Cover the lowest field of an airship's rudder with one membrane in the rudder's middle plane. Its job is to take 16 Pa of air pressure to the two ribs.

Datum: the hinge line, where it meets the lower rib's upper face. That face falls 12° going aft. The upper rib's top face is level, 1,030 mm above the datum, and the rib is 0.8 mm thick. Both ribs are 84 mm wide, so there is flat metal to each side of the membrane. A 60 mm tube turns on the hinge line, and a 20 mm tube stands 1,620 mm aft. Under the upper rib a collar, 66 mm long fore and aft, surrounds the hinge tube.

It sees strong sun and -60 °C. Six a year.

The field is about 1.9 m², so 16 Pa gives only 30 N in all. A nearly flat membrane pulls much harder than that in its own plane: if it bellies by 2% of its height, it draws on each rib with up to 16 × 1.368 / (8 × 0.02) = 137 N/m, and with more if it is tauter. In white fabric, 0.1 mm thick, that is only 1.4 MPa, so this is enough and keeps weight off the stern.

It is cut flat, 1,580 mm long between the two tubes, and about 1,032 mm high in front and 1,368 mm behind, to follow the sloping rib. Top and bottom are hemmed: 30 mm turns square to the membrane round a 1 mm radius and lies on the rib's flat face. The glue then has a broad land, where a raw edge would have none. But the membrane pulls square to that land, so it peels the glue from the fold, and the width doesn't share the load. The glue must stay flexible at -60 °C and hold at least 1 N/mm in peel there, seven times the 0.14 N/mm above.

Both hems stop 60 mm short of the front and rear edges, which keeps the folds clear of the tubes. The upper front corner is notched 25 mm back and about 53 mm down, so that the membrane passes the collar.

The model, in FreeCAD:

```python
"""Rudder root skin."""

import FreeCAD as App
import Part
from FreeCAD import Vector
from math import cos, radians, sin, sqrt, tan

FILM = 0.1  # of the fins
HINGE_X, TRAILING_X, RUDDER_ROOT_SLOPE = 55850, 57470, -12
RIBS_AT_HINGE = (4720, 5750, 6990, 8230, 9470)
RIB_T = 0.8
TORQUE_D = 60
TRAILING_D = 20
HEM_W, HEM_R, HEM_RISE, HEM_BACK = 30, 1, 0.5, 60
RIB_COLLAR_NOTCH = 110

fold = HEM_R + FILM


def make_hem(start, way, inward, length):
    """Folded strip along a rib, from the film up the rib."""

    def at(u, z):
        return start + inward * u + Vector(0, 0, z)

    lap = fold + HEM_RISE + 1
    outer = fold - (HEM_R + FILM) / sqrt(2)
    inner = fold - HEM_R / sqrt(2)
    section = Part.Wire([
        Part.LineSegment(at(lap, 0), at(fold, 0)).toShape(),
        Part.Arc(at(fold, 0), at(outer, outer), at(0, fold)).toShape(),
        Part.LineSegment(at(0, fold), at(0, HEM_W)).toShape(),
        Part.LineSegment(at(0, HEM_W), at(FILM, HEM_W)).toShape(),
        Part.LineSegment(at(FILM, HEM_W), at(FILM, fold)).toShape(),
        Part.Arc(at(FILM, fold), at(inner, inner), at(fold, FILM)).toShape(),
        Part.LineSegment(at(fold, FILM), at(lap, FILM)).toShape(),
        Part.LineSegment(at(lap, FILM), at(lap, 0)).toShape(),
    ])
    return Part.Face(section).extrude(way * length)


# Film for one field of the frame, with a hem that is bonded to each rib. Its origin is on the lower rib.
slope = radians(RUDDER_ROOT_SLOPE)
front = TORQUE_D / 2
rear = TRAILING_X - HINGE_X - TRAILING_D / 2
rib = RIBS_AT_HINGE[1] - RIBS_AT_HINGE[0]
upper = rib - RIB_T

low = (fold + HEM_RISE) / cos(slope)
high = upper - fold - HEM_RISE
notch_x = RIB_COLLAR_NOTCH / 2
notch_y = rib - RIB_COLLAR_NOTCH / 2
outline = Part.makePolygon([
    Vector(front, low + front * tan(slope), 0),
    Vector(rear, low + rear * tan(slope), 0),
    Vector(rear, high, 0),
    Vector(notch_x, high, 0),
    Vector(notch_x, notch_y, 0),
    Vector(front, notch_y, 0),
    Vector(front, low + front * tan(slope), 0),
])
film = Part.Face(outline).extrude(Vector(0, 0, FILM))

way = Vector(cos(slope), sin(slope), 0)
lower_hem = make_hem(
    way * (front / cos(slope) + HEM_BACK),
    way,
    Vector(-sin(slope), cos(slope), 0),
    (rear - front) / cos(slope) - 2 * HEM_BACK,
)
upper_hem = make_hem(
    Vector(front + HEM_BACK, upper, 0),
    Vector(1, 0, 0),
    Vector(0, -1, 0),
    rear - front - 2 * HEM_BACK,
)

result = film.multiFuse([lower_hem, upper_hem]).removeSplitter()
Part.show(result)
```
